- Holds four live studs in a motor's terminal box, where the installer connects the supply.
- Datum: board centre on the box's earthed metal floor; y is the long direction.
- Two armature studs are brass hexagon screws M8 x 25: 440 V, 55 A, 88 A for 15 s. Two field studs are M4 x 20: 310 V, 3.1 A. Heads are 13 and 7 mm across flats, 5.3 and 2.8 high.
- Cable lugs are up to 14 mm wide, two on each stud. Nuts are tightened from above with one spanner.
- Fixing: M3 threads in the floor at y = ±61.
- Room: 143 mm in y; in x, 19 mm to one side, where the heads of two M6 box screws stand on the floor near the board's ends, and 43 to the other. The lid is 55 mm above the floor.
- Warm, with vibration. 1,000 a year.

The board must insulate 440 V, stay rigid under tightened nuts and not soften when a joint runs warm. A thermoset does this, so it is compression moulded in bakelite, parted at the top face and with 2 degrees of draft below, 1 in the sockets.

- Studs stand 26 mm apart. Neighbouring 14 mm lugs then have 12 mm between them.
- Each screw head sits in a hexagonal socket from below, 0.2 mm wider than the head. It cannot turn, so one spanner is enough.
- The board is 18 mm high with sockets 13 mm deep. An M8 head ends 7.7 mm above the earthed floor, and its thread stands 20 mm out on top for nuts and two lugs.
- The top is a 6 mm plate, 30 x 138 mm. Below it only the pillars round studs and fixing screws reach the floor, which avoids thick sections that cure slowly.

The part in CadQuery (millimetres):

```python
"""Terminal board."""

import math
import cadquery as cq

CLEAR = {3: 3.4, 4: 4.5, 5: 5.5, 6: 6.6, 8: 9, 10: 11, 12: 13.5, 16: 17}

DRAFT = 2
BOARD = (30, 138, 6)
BOARD_HEIGHT = 18
BOARD_FEET = [(0, 61), (0, -61)]
BOARD_SOCKET = 13
STUDS = {"B2": (-39, 8), "A1": (-13, 8), "F2": (13, 4), "F1": (39, 4)}  # y and thread
ACROSS = {4: 7, 6: 10, 8: 13, 16: 24}


def downward(x, y, z):
    """A workplane that faces down, with its x along the board's length."""
    return cq.Workplane("YX", origin=(x, y, z))


def cone(bottom, top, height, x, y, z):
    return cq.Solid.makeCone(bottom, top, height, cq.Vector(x, y, z), cq.Vector(0, 0, 1))


under = BOARD_HEIGHT - BOARD[2]
plate = cq.Sketch().rect(BOARD[1], BOARD[0]).vertices().fillet(6)
board = downward(0, 0, BOARD_HEIGHT).placeSketch(plate).extrude(BOARD[2], taper=DRAFT)

for y, thread in STUDS.values():
    board = board.union(
        downward(0, y, under).circle(ACROSS[thread] / 2 + 5).extrude(under, taper=DRAFT)
    )
for x, y in BOARD_FEET:
    board = board.union(downward(x, y, under).circle(6).extrude(under, taper=DRAFT))

widening = 2 * BOARD_SOCKET * math.tan(math.radians(DRAFT / 2))
for y, thread in STUDS.values():
    flats = ACROSS[thread] + 0.2
    socket = (
        cq.Workplane("XY", origin=(0, y, 0))
        .polygon(6, (flats + widening) / math.cos(math.pi / 6))
        .workplane(offset=BOARD_SOCKET)
        .polygon(6, flats / math.cos(math.pi / 6))
        .loft(combine=False)
    )
    board = board.cut(socket).cut(
        cq.Workplane(
            obj=cone(thread / 2 + 0.3, thread / 2 + 0.2, BOARD_HEIGHT - BOARD_SOCKET, 0, y, BOARD_SOCKET)
        )
    )
for x, y in BOARD_FEET:
    board = board.cut(
        cq.Workplane(obj=cone(CLEAR[3] / 2 + 0.3, CLEAR[3] / 2, BOARD_HEIGHT, x, y, 0))
    )

result = board
```
